Each rear wheel of our mobile robot hangs on one plate, welded into the base. Please design it. All sizes run from the wheel's axis.

The floor plate's upper face is 47.5 below; the floor is cut out for the wheel, from 2.5 behind the plate's outer face outward. Two cross walls face each other 58 to either side. Sheet metal just outside the plate's outer face leaves an opening up to 60 above the axis. The bearing carrier sits on the outer face with a pilot of 69.7 and a flange 96 across. Six M5 screws on an 83 circle hold it, the first 30° from the vertical. The gearmotor, 68 across, is already on the carrier and goes in from outside with it.

The wheel's middle runs 54 outside the plate's outer face and carries up to 1,500 N in a hard stop. The motor's peak torque is 64 N m. The wheel is a mecanum wheel, 200 across, with rollers at 45°, so the ground pushes it sideways as hard as it drives it. Swarf and dust get this far. Yearly need: 200.

Everything the wheel does reaches the base through this plate, chiefly a bending moment. The wheel's load gives 1,500 x 0.054 = 81 N m. At peak torque the ground drives the wheel with 64/0.1 = 640 N and pushes it sideways as hard, which adds 640 x 0.1 = 64 N m: 145 N m in all. Shared by six screws on an 83 circle, that pulls the most loaded ones with about 1,010 N. The drive force's moment about the vertical, 640 x 0.054 = 35 N m, and the side force's own pull bring this to about 1,250 N, which is still little for M5. The peak torque adds 64/(6 x 0.0415) = 257 N of shear to each, and the wheel's load and drive force up to 272 N more.

A flat plate is enough: 6 mm S235, laser-cut, with the threads tapped in a jig. The M5 screws get more than one diameter of thread. It is 116 wide, so its edges meet both cross walls, and 112.5 high, from the floor plate to 65 above the axis. At the bottom the carrier's flange hangs 0.5 past the plate, into the floor's cut-out, so the weld there must stay behind the outer face.

At the top the plate laps 5 behind the sheet metal. The carrier's flange needs only 48 above the axis, but a plate that ended at 50 would stop 10 short of the sheet, and swarf and dust would get into the base through a slot of 116 x 10.

The bore is 70. It centres the carrier's pilot with 0.3 of play, and it lets the 68 gearmotor through, so a complete drive can be changed from outside. Below the bore 12.5 of metal remains, and the floor plate's weld backs it.

The model, in FreeCAD:

```python
"""Axle plate. The origin lies on the wheel's axis, x points down, and z = 0 is the outer face. The heights named below count from the ground."""

import math
import FreeCAD as App
import Part
from FreeCAD import Vector

skin = 1.5  # covers and doors
skirt_z = 44
tab_gap = 2
wheel_d = 200
axle_z = wheel_d / 2
floor_t = 5
cheek_t = 6
floor_z = skirt_z + skin + tab_gap + floor_t  # upper face of the floor plate
bay = 58  # from an axle to the cross walls on either side of it
cheek_top = 165  # laps 5 behind the sheet metal, whose opening ends at 160
carrier_pilot = 70
carrier_pcd = 83


def circle_of(pcd, count, z=0, start=0):
    angles = [math.radians(start + 360 * k / count) for k in range(count)]
    return [Vector(pcd / 2 * math.cos(a), pcd / 2 * math.sin(a), z) for a in angles]


def holes(places, d, depth):
    """Holes that run from each place against z."""
    return [Part.makeCylinder(d / 2, depth, p, Vector(0, 0, -1)) for p in places]


def carrier_screws(z):
    return circle_of(carrier_pcd, 6, z, 30)


half = bay
bottom = floor_z

cheek = Part.makeBox(cheek_top - bottom, 2 * half, cheek_t, Vector(axle_z - cheek_top, -half, -cheek_t))
cheek = cheek.cut(holes([Vector(0, 0, 0)], carrier_pilot, cheek_t))
cheek = cheek.cut(holes(carrier_screws(0), 5, cheek_t))

result = cheek
Part.show(result)
```
